A hydraulic gate ram limits its thrust with two ball valves, which makes 8,000 seats a year. Each seat is held in a 6.5 H7 bore in an aluminium block, over a 3.5 mm gallery from the pump. The bore's last 0.6 mm is only 6.3 mm across. A 5 mm steel ball rests on it, 4 mm above the bore's floor, under a spring set to 34 N, and must lift at 3.5 MPa. The pressure can be set up to 4 MPa. At the end of every stroke the pump's whole flow, about 16 cm³/s, goes over the seat's edge, and the oil gets hot.

34 N at 3.5 MPa asks for 9.7 mm², which is a hole of 3.5 mm. That edge is washed by fast oil at every stroke, and brass would wear there. I turn the seat from C45, ream it, harden it to 48 HRC, and grind the top so that the ball meets a sharp, round edge.

A press fit alone holds it, which saves a thread in a very small space. The outside is ground to 6.55 mm, so 0.035 to 0.05 mm of grip remains in an H7 bore. Aluminium grows more than steel, but 60 degrees of warming takes only about 0.004 mm of that. The force to resist is small: 4 MPa on the ring round the hole is 94 N.

The first 0.6 mm is 6.1 mm across and then widens by a cone, so the seat enters straight. It is 4 mm long, which puts the ball at its height.

The part in build123d (millimetres):

```python
"""Relief seat. Hard, since every stroke ends with the pump's whole flow going over its edge."""

from build123d import *

GALLERY_D = 3.5
SEAT_L = 4
RELIEF_SEAT_D, RELIEF_SEAT_GRIP = 6.5, 0.05     # its press fit alone holds the seat against the pump, also in hot oil


def half_section(outside, inside=None):
    """Half of a round piece, for a revolve about Z: its outline and its bore as (diameter, z), both with z rising."""
    inside = inside or [(0, outside[0][1]), (0, outside[-1][1])]
    with BuildSketch(Plane.XZ) as section:
        Polygon(*[(d / 2, z) for d, z in [*outside, *inside[::-1]]], align=None)
    return section.sketch


RELIEF_SEAT_OUTLINE = [(RELIEF_SEAT_D - 0.4, 0), (RELIEF_SEAT_D - 0.4, 0.6), (RELIEF_SEAT_D + RELIEF_SEAT_GRIP, 1.1), (RELIEF_SEAT_D + RELIEF_SEAT_GRIP, SEAT_L)]

with BuildPart() as seat:
    revolve(half_section(RELIEF_SEAT_OUTLINE, [(GALLERY_D, 0), (GALLERY_D, SEAT_L)]), axis=Axis.Z)

result = seat.part
```
